- Output shaft of a direct-drive joint in a camera gimbal. Each gimbal has three.
- Datum: the housing's front face. Minus is toward the load, plus is into the housing.
- Bearings: 12 × 21 × 5 mm, at 0 to 5 and 24 to 29.
- Motor rotor: 12 mm bore, bonded on from 10 to 20.
- Behind the second bearing: a 0.5 mm shim and a 1.1 mm snap clip for a 9 mm groove, then a ring magnet up to 36.5.
- Load side: the driven piece bolts on at −11, with a 10 mm centring bore and four M3 screws on a 19 mm circle. The housing's opening there is 27 mm. On the pan joint the driven piece has a 10.5 mm bore instead, and a recess of 26.06 mm, 1.5 mm deep, centres it on the rim of a 26 mm flange.
- Four 1.6 mm leads, or one of 3 mm, run through the middle. On the pan joint a slip ring's silicone sleeve, 6.1 mm outside, is pressed into the bore from 30 to 36.
- Worst load: 1.5 kg, 100 mm beyond the flange, at three times its weight; or 65 N pulling the shaft out.
- 4,500 a year.

Everything is round about one axis, so the shaft is turned, from 7075-T6 aluminium, with the flange in one piece.

The load bends it most at the front bearing, with 1.5 × 29.4 × 0.113 = 5 N m. There the section is 12 mm outside with a 6 mm bore, and 5,000 / 159 mm³ = 31 MPa. The 6 mm bore takes all four leads side by side, and on the pan joint it grips the slip ring's sleeve.

The flange is 26 mm across, which clears the opening by 0.5 mm all round. Its four M3 threads run through its full 10 mm. A spigot of 9.97 mm, 1.5 mm long, centres the driven piece, so the screws only clamp. On the pan joint the flange's rim does this, with 0.03 mm of play all round.

A small shoulder at the datum touches only the inner ring of the front bearing. At the other end the clip sits in a groove at 29.5 mm and takes the 65 N pull. The groove lies beyond the rear bearing, where the shaft no longer bends. The shaft ends at 36 mm, just inside the magnet.

The model, in FreeCAD:

```python
"""Joint shaft."""

import math
import FreeCAD as App
import Part
from FreeCAD import Vector

shield_top = 29
joint_board_z = 37
joint_shaft, joint_way, output_d, output_len = 12, 6, 26, 11
output_pilot = 10
pilot_len = 1.5
pilot_play = 0.03
shim_t = 0.5
clip_t = 1.1
output_pcd = 19


def polar(r, angle):
    return r * math.cos(math.radians(angle)), r * math.sin(math.radians(angle))


def circle_of(pcd, count, start=45):
    return [polar(pcd / 2, start + 360 * k / count) for k in range(count)]


def turned(profile):
    """Revolves corners (radius, z) about z."""
    points = [Vector(r, 0, z) for r, z in profile]
    face = Part.Face(Part.makePolygon(points + points[:1]))
    return face.revolve(Vector(0, 0, 0), Vector(0, 0, 1), 360)


output_screws = circle_of(output_pcd, 4)


def pilot(d, z):
    """Corners of a spigot that stands below z, from its tip to its shoulder."""
    r = (d - pilot_play) / 2
    return [(r - 0.4, z - pilot_len), (r, z - pilot_len + 0.4), (r, z)]


encoder_top, clip_z = joint_board_z - 0.5, shield_top + shim_t
joint_groove, joint_shaft_end = (clip_z, clip_z + clip_t + 0.05), encoder_top - 0.5
joint_shaft_profile = [(joint_way / 2, -output_len - pilot_len), *pilot(output_pilot, -output_len), (output_d / 2 - 0.4, -output_len), (output_d / 2, 0.4 - output_len), (output_d / 2, -1), (7.3, -1), (7.3, 0),
                       (joint_shaft / 2, 0), (joint_shaft / 2, joint_groove[0]), (4.5, joint_groove[0]),
                       (4.5, joint_groove[1]), (joint_shaft / 2, joint_groove[1]), (joint_shaft / 2, joint_shaft_end - 0.4), (joint_shaft / 2 - 0.4, joint_shaft_end), (joint_way / 2, joint_shaft_end)]
joint_shaft_holes = [Part.makeCylinder(3 / 2, output_len - 1, Vector(*p, -output_len)) for p in output_screws]

shaft = turned(joint_shaft_profile).cut(joint_shaft_holes)

result = shaft
Part.show(result)
```
